Moving half of the crash stop in a robot's elbow, fixed to the reducer's flange. Datum: joint axis and the flange's front face.

- Travel between the ends: 270°. Contact should come 0.6° beyond each end.
- Fixed lug with its two pads: 44.5° of the circle. The pads lie about 46 mm from the axis, 9 mm wide, and reach from 9 to 24 mm above the flange.
- Blow: 14 kN on either flank, square to the radius.
- Flange: M5 screws on Ø96, 30° apart, two of which may pass through this part. Midway between them a hardened Ø6 pin stands 8 mm proud.
- Room: radius 41 to 55, and 24 mm from flange to the opposite floor.
- Greasy, closed room. One per robot, 3,000 a year.

The angle follows from the circle: 360 - 270 - 1.2 - 44.5 leaves 44.3° for the dog. I mill it from C45 flat bar as a curved block and blacken it.

It fills radii 41.5 to 54, so its flanks cover the pads' full width. At 23 mm high it meets them over 14 mm and clears the floor by 1 mm.

The pin takes the blow: 14,000/28.3 = 495 MPa in shear, which calls for a hardened one, and 14,000/(6 × 8) = 292 MPa on the hole's wall. The hole is reamed to Ø6.1 and 8.2 mm deep, so the dog slips on.

The two M5 screws hold it down. A blow centred 16 mm above the flange tips it with 224 N m, about 7 kN in the farther screw. Their heads are sunk 6 mm, leaving 17 mm of steel under them, so they pass the floor freely.

CAD program (CadQuery, mm):

```python
"""Axis 3 dog."""

import math
import cadquery as cq

CLEARANCE = {2.5: 2.9, 3: 3.4, 4: 4.5, 5: 5.5, 6: 6.6, 8: 9, 12: 13.5}
HEAD = {2.5: 4.5, 3: 5.5, 4: 7, 5: 8.5, 6: 10, 8: 13, 12: 18}  # ISO 4762


def polar(radius, angle, centre=(0, 0)):
    return centre[0] + radius * math.cos(math.radians(angle)), centre[1] + radius * math.sin(math.radians(angle))


class Reducer:
    """Strain wave unit with crossed roller output bearing: the flange's seat is z = 0, and the output looks to +z."""

    def __init__(self, flange, circle, angles, screw, body):
        self.flange = flange
        self.circle = circle
        self.angles = angles
        self.screw = screw
        self.body = body


CUP25 = Reducer(107, 96, tuple(range(0, 360, 30)), 5, 82)
SEGMENT_END = 6
SEGMENT_CORNER = 0.5
SEGMENT_PLAY = 0.5
HARD_PIN_LENGTH = 16
HARD_PIN_DEPTH = HARD_PIN_LENGTH / 2 + 0.2
DOG_PIN_HOLE = 6.1  # reamed; a dog slips on over its pins, which are tight in the reducer


class Dog:
    """A curved steel block on a reducer's flange, under some of its screws, with a hardened dowel between each two."""

    def __init__(self, gear, count, height, grip):
        self.gear = gear
        self.count = count
        self.height = height
        self.grip = grip  # under the sunk heads

    @property
    def pitch(self):
        return 360 / len(self.gear.angles)

    @property
    def span(self):
        return self.pitch * (self.count - 1) + math.degrees(4 * SEGMENT_END / self.gear.circle)

    def row(self, count):
        return [polar(self.gear.circle / 2, self.pitch * (k - (count - 1) / 2)) for k in range(count)]

    def spots(self):
        return self.row(self.count)

    def pins(self):
        return self.row(self.count - 1)


DOG3 = Dog(CUP25, 2, 23, 17)


def arcs_round(circles):
    """The arcs (start, middle, end) of a belt that runs anticlockwise round circles (u, v, radius); a negative radius is a hollow."""
    normals = [
        math.degrees(math.atan2(b[1] - a[1], b[0] - a[0]) - math.acos((a[2] - b[2]) / math.dist(a[:2], b[:2])))
        for a, b in zip(circles, circles[1:] + circles[:1])
    ]
    arcs = []
    for k, (u, v, r) in enumerate(circles):
        sweep = (normals[k] - normals[k - 1]) % math.copysign(360, r)
        arcs.append([polar(r, normals[k - 1] + sweep * share, (u, v)) for share in (0, 0.5, 1)])
    return arcs


def outline(arcs):
    """The closed wire of these arcs and the lines between them."""
    start, middle, end = arcs[0]
    wire = cq.Workplane("XY").moveTo(*start).threePointArc(middle, end)
    for start, middle, end in arcs[1:]:
        wire = wire.lineTo(*start).threePointArc(middle, end)
    return wire.close()


def segment_circles(dog):
    inner, outer = (d / 2 + SEGMENT_PLAY for d in (dog.gear.body, dog.gear.flange))

    def corner(radius, side):
        return (*polar(radius, side * (dog.span / 2 - math.degrees(math.asin(SEGMENT_CORNER / radius)))), SEGMENT_CORNER)

    near, far = inner + SEGMENT_CORNER + 0.1, outer - SEGMENT_CORNER + 0.1
    return [(0, 0, outer), corner(far, 1), corner(near, 1), (0, 0, -inner), corner(near, -1), corner(far, -1)]


dog = DOG3
screw = dog.gear.screw

body = outline(arcs_round(segment_circles(dog))).extrude(dog.height)
body = (
    body.faces(">Z").workplane(origin=(0, 0, 0))
    .pushPoints(dog.spots())
    .cboreHole(CLEARANCE[screw], HEAD[screw] + 1, dog.height - dog.grip)
)
pin_holes = cq.Workplane("XY").pushPoints(dog.pins()).circle(DOG_PIN_HOLE / 2).extrude(HARD_PIN_DEPTH)

result = body.cut(pin_holes)
```
